We need the lower half of a drone's fuselage pod: a fairing that closes the belly. A frame inside carries the loads.

Datum: the nose joint, on the centre line at the height where upper and lower half meet. y aft, z up, mm.

The frame and the upper half fix the outline: 232 wide at most, 99 deep, ending at y 829 in a half circle of radius 31.

These pass through it or close it:
- four landing legs Ø12, leaving sideways at y 19 and 451, z −82; they flex on landing
- a latch boss Ø8 each side at y 19, z −8
- an air scoop from y 49 to 159, widening from 20 to 60
- a hatch 111 × 137, corner radius 11.5, centred at y 540

Cooling air leaves below the motor, around y 795, where three motor leads must also be tied down. Full sun, grit from below. Ten a year, with very little money for tooling.

Ten large, thin, curved shells a year suit sheet formed over a routed plug, the cheapest tool for this size. ASA keeps its toughness in sunlight. A 2 mm sheet draws down to about 1.2 mm, which is enough because the frame carries the loads.

The halves part at the widest line, so the shell lifts off its plug. Where the section is fullest, the sides also lean in by 3° for draft; the round tail needs none.

All openings are cut after forming. The leg holes are 15 for a 12 leg: 1.5 mm all round keeps a flexing leg off the skin. The latch holes are 8.3, for glue. The hatch opening is 112 × 138, a gap of 0.5 all round.

Air leaves by three slots of 36 × 7, about 725 mm² together. They stand 12 apart, so two webs of 5 mm remain, and a cable tie through the outer slots holds the motor leads down on them.

CAD program (FreeCAD, mm):

```python
"""Pod lower shell. The brief's datum, at the nose joint, lies here at y -229, z 166."""

import math
import FreeCAD as App
import Part
from FreeCAD import Vector

THRUST_Z = 166
SHELL = 1.2
BOND = 0.15
RIM_BOND = 0.1
POD_DRAFT = 3
POD = [
    (-458, 10, 128, 138, 149, 1, 5, 2, 2),
    (-430, 30, 113, 141, 184, 7, 13, 2, 2),
    (-390, 55, 96, 146, 222, 17, 20, 2.1, 2.2),
    (-340, 80, 80, 157, 251, 24, 27, 2.3, 2.7),
    (-280, 100, 69, THRUST_Z, 269, 31, 32, 2.6, 3.4),
    (-229, 109, 67, THRUST_Z, 278, 37, 34, 2.9, 4),
    (-140, 115, 68, THRUST_Z, 287, 51, 36, 3.3, 4.5),
    (-50, 116, 69, THRUST_Z, 292, 62, 37, 3.5, 4.5),
    (70, 116, 70, THRUST_Z, 293, 55, 37, 3.5, 4.5),
    (160, 114, 71, THRUST_Z, 292, 54, 33, 3.3, 4.5),
    (235, 110, 72, THRUST_Z, 290, 48, 27, 3, 4.5),
    (310, 100, 77, THRUST_Z, 285, 12, 20, 2.7, 3.9),
    (380, 84, 90, THRUST_Z, 272, 1, 16, 2.4, 3),
    (460, 63, 109, THRUST_Z, 240, 0, 14, 2.2, 2.4),
    (540, 43, 123, THRUST_Z, 209, 0, 12, 2, 2),
    (600, 31, 135, THRUST_Z, 197, 0, 12, 2, 2),
]
POD_END_Y = POD[-1][0]
SEAM_Y = -229
SHELL_STATIONS = range(-278, 660, 19)  # the shells are shaped past both ends, then trimmed
FOOT_X, FRONT_LEG_Y, REAR_LEG_Y = 217, -210, 222
LEG_D = 12
LEG_Z = 84
LATCH_Z = 158
LATCH_SCREWS = (-257, -210)
LATCH_SPIGOT_D = 8
HATCH_Y = 311
HATCH_L = 138
HATCH_W = 112
HATCH_R = 12


def rod(d, start, end):
    way = end - start
    return Part.makeCylinder(d / 2, way.Length, start, way)


def upright(half, r):
    """A prism whose outline is symmetric about the centre line, with round corners."""
    corners = [Vector(x, y, 0) for x, y in [*half, *((-x, y) for x, y in half[::-1])]]
    prism = Part.Face(Part.makePolygon([*corners, corners[0]])).extrude(Vector(0, 0, THRUST_Z - 20))
    return prism.makeFillet(r, [e for e in prism.Edges if e.BoundBox.ZLength > 1])


def span(values, v):
    """The index of the last of the rising values that is not above v."""
    return sum(u <= v for u in values) - 1


def eased(rows, y):
    """The row at y, on curves that pass through the given rows and never overshoot them."""
    rates = [[(v - u) / (b[0] - a[0]) for u, v in zip(a, b)] for a, b in zip(rows, rows[1:])]
    slopes = [rates[0], *([2 * p * q / (p + q) if p * q > 0 else 0 for p, q in zip(a, b)] for a, b in zip(rates, rates[1:])), rates[-1]]
    if not rows[0][0] < y < rows[-1][0]:
        end = -(y > rows[0][0])
        return [v + rate * (y - rows[end][0]) for v, rate in zip(rows[end], rates[end])]
    k = span([r[0] for r in rows], y)
    h = rows[k + 1][0] - rows[k][0]
    t = (y - rows[k][0]) / h
    return [(1 + 2 * t) * (1 - t) ** 2 * a + t * (1 - t) ** 2 * h * p + t * t * (3 - 2 * t) * b + t * t * (t - 1) * h * q
            for a, b, p, q in zip(rows[k], rows[k + 1], slopes[k], slopes[k + 1])]


def side_lean(y):
    """The pod's flat sides lean in from the parting line for draft; its round ends need none."""
    return math.tan(math.radians(POD_DRAFT)) * (eased(POD, y)[-1] - 2) / (max(r[-1] for r in POD) - 2)


def arch_points(y, upper, count):
    """Evenly spaced points over the upper or lower half of a body's section, from +x to -x."""
    _, half, belly, mid, shoulder, ridge, spread, above, below = eased(POD, y)
    high, power, ridge = (shoulder - mid, above, ridge) if upper else (belly - mid, below, 0)
    lean, fine = side_lean(y), []
    for k in range(241):
        c, s = math.cos(k * math.pi / 240), math.sin(k * math.pi / 240)
        r = (abs(c) ** power + abs(s) ** power) ** (-1 / power)
        x = (half - lean * abs(high) * r * s) * r * c
        fine.append(Vector(x, y, mid + r * s * (high + ridge * math.exp(-(x / spread) ** 2))))
    run = [0]
    for a, b in zip(fine, fine[1:]):
        run.append(run[-1] + (b - a).Length)
    between = []
    for k in range(1, count):
        s = run[-1] * k / count
        i = span(run, s)
        between.append(fine[i] + (fine[i + 1] - fine[i]) * ((s - run[i]) / (run[i + 1] - run[i])))
    return [fine[0], *between, fine[-1]]


def spline(points, first, last):
    """The smooth cubic through the points, one unit of parameter apart, with the given end tangents."""
    n = len(points) - 1
    start, end = points[0] + first * (1 / 3), points[-1] - last * (1 / 3)
    weights = [3.5, *[4.0] * (n - 3), 3.5]
    sums = [p * 6 for p in points[1:-1]]
    sums[0] = sums[0] - start * 1.5
    sums[-1] = sums[-1] - end * 1.5
    for i in range(1, n - 1):
        share = 1 / weights[i - 1]
        weights[i] -= share
        sums[i] = sums[i] - sums[i - 1] * share
    poles = [sums[-1] * (1 / weights[-1])]
    for i in range(n - 3, -1, -1):
        poles = [(sums[i] - poles[0]) * (1 / weights[i]), *poles]
    curve = Part.BSplineCurve()
    curve.buildFromPolesMultsKnots([points[0], start, *poles, end, points[-1]],
                                   [4, *[1] * (n - 1), 4], [float(k) for k in range(n + 1)], False, 3)
    return curve


def arch(y, upper, inset=0.0, rim=0.0):
    """Half a section, inset square to the body's surface; its ends stop rim short of the widest line."""
    count, way = 24, (1 if upper else -1)
    points = arch_points(y, upper, count)
    first, last = (Vector(-side_lean(y), 0, z).normalize() for z in (way, -way))
    if inset:
        along = [Vector(0, 0, way), *((b - a).normalize() for a, b in zip(points, points[2:])), Vector(0, 0, -way)]
        outward = [Vector(t.z, 0, -t.x) * way for t in along]
        fore, aft = arch_points(y - 1, upper, count), arch_points(y + 1, upper, count)
        points = [p - n * (inset * math.hypot(1, (b - a).dot(n) / 2)) for p, n, a, b in zip(points, outward, fore, aft)]
    points[0], points[-1] = (p + Vector(0, 0, way * rim) for p in (points[0], points[-1]))
    step = (points[1] - points[0]).Length
    return spline(points, first * step, last * step)


def pod_half_shell(upper):
    """The pod is parted along its widest line"""
    sections = []
    for y in SHELL_STATIONS:
        outer, inner = arch(y, upper, 0, RIM_BOND), arch(y, upper, SHELL, RIM_BOND)
        sections.append(Part.Wire([
            outer.toShape(),
            Part.LineSegment(outer.EndPoint, inner.EndPoint).toShape(),
            inner.toShape(),
            Part.LineSegment(inner.StartPoint, outer.StartPoint).toShape(),
        ]))
    loft = Part.makeLoft(sections, True, False, False, 8)
    return loft.common(Part.makeBox(400, POD_END_Y - RIM_BOND - SEAM_Y, 500, Vector(-200, SEAM_Y, -100)))


def pod_side(y, z):
    """The point on the pod's left side at y, z, and the normal there, which points out."""
    def at(y, z):
        _, half, belly, mid, shoulder, _, _, above, below = eased(POD, y)
        high, power = (shoulder - mid, above) if z > mid else (belly - mid, below)
        return Vector((half - side_lean(y) * abs(z - mid)) * (1 - abs((z - mid) / high) ** power) ** (1 / power), y, z)
    aft = at(y + 1, z) - at(y - 1, z)
    return at(y, z), aft.cross(at(y, z + 1) - at(y, z - 1)).normalize()


LEG_HOLE_D = LEG_D + 3
INLET = [(10, -180), (16, -130), (30, -88), (30, -70)]
OUTLET_Y = 566
VENT_X = (-12, 0, 12)
VENT_L = 36
VENT_W = 7


def side_hole(y, z, d):
    origin, normal = pod_side(y, z)
    return rod(d, origin + normal * 5, origin - normal * 5)


def vent(x):
    r = VENT_W / 2
    fore, aft = OUTLET_Y - VENT_L / 2 + r, OUTLET_Y + VENT_L / 2 - r
    outline = Part.Wire([
        Part.LineSegment(Vector(x + r, fore, 0), Vector(x + r, aft, 0)).toShape(),
        Part.Arc(Vector(x + r, aft, 0), Vector(x, aft + r, 0), Vector(x - r, aft, 0)).toShape(),
        Part.LineSegment(Vector(x - r, aft, 0), Vector(x - r, fore, 0)).toShape(),
        Part.Arc(Vector(x - r, fore, 0), Vector(x, fore - r, 0), Vector(x + r, fore, 0)).toShape(),
    ])
    return Part.Face(outline).extrude(Vector(0, 0, THRUST_Z))


inlet = upright(INLET, 7)
hatch = upright([(HATCH_W / 2, HATCH_Y + way * HATCH_L / 2) for way in (-1, 1)], HATCH_R)
latch_hole = side_hole(LATCH_SCREWS[1], LATCH_Z, LATCH_SPIGOT_D + 2 * BOND)
leg_holes = [rod(LEG_HOLE_D, Vector(-FOOT_X, y, LEG_Z), Vector(FOOT_X, y, LEG_Z)) for y in (FRONT_LEG_Y, REAR_LEG_Y)]

part = pod_half_shell(False)
part = part.cut(leg_holes + [latch_hole, latch_hole.mirror(Vector(0, 0, 0), Vector(1, 0, 0))])
part = part.cut([vent(x) for x in VENT_X])
part = part.cut([inlet, hatch])

result = part
Part.show(result)
```
